Please design the floor that riders step onto, for a ride that turns about a vertical axis. Six a year, indoors.

Datum: the yaw axis, with x to the rider's left and y aft. The floor lies on a steel frame. Two rails run fore and aft at x = ±150, 51 mm wide, to y = ±560. Outriggers at y = ±230 reach x = ±555, and at y = -430 they reach x = ±420. Between the rails a 12.7 mm steel hub plate, flush with their tops, lies from y = -100 to 100. Side panels stand 640 mm from the axis.

The cage is held by M10 screws at x = ±150, y = 80 and 520. M8 screws go into rails and outriggers. Spindle screw heads stand up in the middle within a 125 mm circle. A key must reach screws at 93.5 mm radius, and at x = ±28, y = -181. An air line and sensor leads pass at x = 0, y = 200. Battery trays and electrical units are screwed on from above; their hole list follows.

A foot may press with 1,500 N anywhere between the rails, and also to one side, at x = 375, y = -430. Keep it light, since all of it must be spun up.

The floor turns with the ride, so its mass counts twice. In 4.76 mm aluminium it weighs about 16 kg; the same plate in steel would weigh 46.

The rails leave 249 mm between them. A foot of 1,500 N in the middle gives 1,500 × 0.249 / 4 = 93 N m. Spread over a strip 250 mm wide that is 99 MPa, about half the yield of 5052-H32. The eye takes 140 mm out of such a strip, but there the hub plate backs the floor. To one side, the foot stands straight over an outrigger.

The disc is 1,250 mm across, which leaves 15 mm to the side panels. A 140 mm eye clears the spindle's screw heads. Three 11 mm holes pass the key: one for the bearing circle, since the ride can be turned over each screw, and two for the caliper. A 30 mm hole takes air line and leads.

One laser program cuts the outline and the plain holes. The small holes for the electrical units are then drilled and tapped M4, and the one for a cable clip at x = 185, y = 13.5 is tapped M5, so none of these needs a nut underneath. The program draws them at the thread's full diameter; the drills are 3.3 and 4.2 mm.

The part in build123d (millimetres):

```python
"""Deck."""

import math
from build123d import *

T5 = 4.76
CLEAR = {3: 3.4, 4: 4.5, 5: 5.5, 6: 6.6, 8: 9, 10: 11}  # clearance holes
P_CLIPS = {10: 13, 16: 14.5}  # rubber-lined, band 12 wide: from the bore to the screw
MAIN_Y = 135
RING_GAP = 330
FOOT_X = 150
FOOT_BOLT = 220
MID_Y = MAIN_Y + RING_GAP / 2
DECK_D = 1250
OUTRIGGER_Y = 230
OUTRIGGER_BOLTS = (330, 480)
DECK_BOLT_Y = -510
DECK_EYE, KEY_HOLE = 140, 11  # over the hub, and for a hexagon key to the bearing's and the caliper's screws
HOSE_HOLE = 30
HOSE_AT = (0, 200)
SLEW_N = 12
SLEW_PCO = 187
CALIPER_BOLT = (28, 181)
SIDE_TURN = 30
BATTERY_T = 99
CLAMP_BOLT_T = 190
CLAMP_BOLT_N = (478, 530)
FOOT_FRAME_BOLTS = [(FOOT_X, -212), (-FOOT_X, -212), (-FOOT_X, -345), (-FOOT_X, -80), (-OUTRIGGER_BOLTS[0], -OUTRIGGER_Y)]
CONTACTOR_X = 368
CONTACTOR_Y = (225, 295)
FUSE_BLOCK_AT = (285, 320)
RESISTOR_AT, ISOLATOR_AT, CHARGE_FUSE_AT, SAFETY_AT, DECK_CLIP_AT = (285, 208), (330, 20), (250, 20), (0, 280), (185, 28)
CONTACTOR_EARS = (35, 0)
FUSE_BLOCK_EARS = (0, 68)
RESISTOR_EARS = (29, 0)
ISOLATOR_EARS = (42, 0)
CHARGE_FUSE_EARS = (0, 32)
SAFETY_EARS = (63, 0)


def circle_of(n, pcd, start=0):
    return [(pcd / 2 * math.cos(a), pcd / 2 * math.sin(a)) for a in (math.radians(start + 360 * k / n) for k in range(n))]


def ears(centre, half):
    return [(centre[0] + s * half[0], centre[1] + s * half[1]) for s in (1, -1)]


def on_deck(t, n, side):
    a = math.radians(SIDE_TURN)
    return side * (n * math.cos(a) + t * math.sin(a)), t * math.cos(a) - n * math.sin(a)


OUTER_BOLTS = circle_of(SLEW_N, SLEW_PCO)
CAGE_BOLTS = [(s * FOOT_X, MID_Y + e * FOOT_BOLT) for s in (1, -1) for e in (1, -1)]
RIM_BOLTS = [(s * FOOT_X, DECK_BOLT_Y) for s in (1, -1)] + [(s * x, e * OUTRIGGER_Y) for s in (1, -1) for x, e in zip(OUTRIGGER_BOLTS, (-1, 1))]
DECK_BOLTS = [bolt for bolt in RIM_BOLTS if bolt not in FOOT_FRAME_BOLTS]
CALIPER_BOLTS, BEARING_KEY = ears((0, -CALIPER_BOLT[1]), (CALIPER_BOLT[0], 0)), OUTER_BOLTS[0]
TRAY_BOLTS = [on_deck(BATTERY_T + e * CLAMP_BOLT_T, n, s) for s in (1, -1) for e in (1, -1) for n in CLAMP_BOLT_N]
CONTACTORS = [(CONTACTOR_X, y) for y in CONTACTOR_Y]
UNIT_SCREWS = [p for centre in CONTACTORS for p in ears(centre, CONTACTOR_EARS)] + ears(FUSE_BLOCK_AT, FUSE_BLOCK_EARS) + ears(RESISTOR_AT, RESISTOR_EARS)  # these units stand in a sheet-metal box on the deck, and their screws pass through its floor
POWER_SCREWS = ears(ISOLATOR_AT, ISOLATOR_EARS) + ears(CHARGE_FUSE_AT, CHARGE_FUSE_EARS) + ears(SAFETY_AT, SAFETY_EARS)
DECK_CLIP_SCREW = (DECK_CLIP_AT[0], DECK_CLIP_AT[1] - P_CLIPS[16])

with BuildPart() as deck:
    with BuildSketch():
        Circle(DECK_D / 2)
        for d, centres in ((DECK_EYE, [(0, 0)]), (KEY_HOLE, CALIPER_BOLTS + [BEARING_KEY]), (HOSE_HOLE, [HOSE_AT]), (CLEAR[10], CAGE_BOLTS), (CLEAR[8], DECK_BOLTS + FOOT_FRAME_BOLTS),
                           (CLEAR[6], TRAY_BOLTS), (5, [DECK_CLIP_SCREW]), (4, POWER_SCREWS + UNIT_SCREWS)):
            with Locations(*centres):
                Circle(d / 2, mode=Mode.SUBTRACT)
    extrude(amount=T5)

result = deck.part
```
